Under the soft pad of a robot finger's first segment runs an open channel in which a link moves, and something has to keep the rubber out of it. Measured from the knuckle axis, the aluminium core has a flat face 7.2 mm toward the palm, 10.4 mm wide between its rounded corners. The channel takes 9.2 mm of that width up to 14 mm along the finger and 8.8 mm beyond. There is room from 9.3 to 23.2 mm along it, and the finger's soft surface lies 10.2 mm from the axis. If the knuckle stalls against an object here, the pad is pressed with about 200 N. Yearly need: 600.

A plain plate does it: 13.4 x 10.4 mm and 1 mm thick, with 0.5 mm corners. The width is that of the core's flat, so the plate rests on 0.6 mm each side at the wide part of the channel and 0.8 mm beyond.

With so little to rest on, it must not sag. 200 N spread over a 9.2 mm span gives 230 N mm, and the section of 13.4 x 1 mm sees 103 MPa. Stainless spring steel takes that easily and needs no coating. At 1 mm it still leaves 2 mm of rubber above it.

It is laser cut from sheet and bonded over the channel. There are no holes, because the core has no metal for screws beside the channel.

CAD program (CadQuery, mm):

```python
"""Short pad carrier. x runs along the finger from the knuckle axis, y across it.
z = 0 is the face under the rubber, 8.2 mm from that axis toward the palm; z = 1 lies on the core."""

import cadquery as cq

SHORT = 36
LONG = 42
CARRIER_W, CARRIER_T, CARRIER_START, CARRIER_END = 10.4, 1, {SHORT: 9.4, LONG: 12.6}, 13.2  # steel floor under the pad

length = SHORT

result = (
    cq.Workplane("XY")
    .moveTo(CARRIER_START[length], -CARRIER_W / 2)
    .rect(length - CARRIER_END - CARRIER_START[length], CARRIER_W, centered=False)
    .extrude(CARRIER_T)
    .edges("|Z")
    .fillet(0.5)
)
```
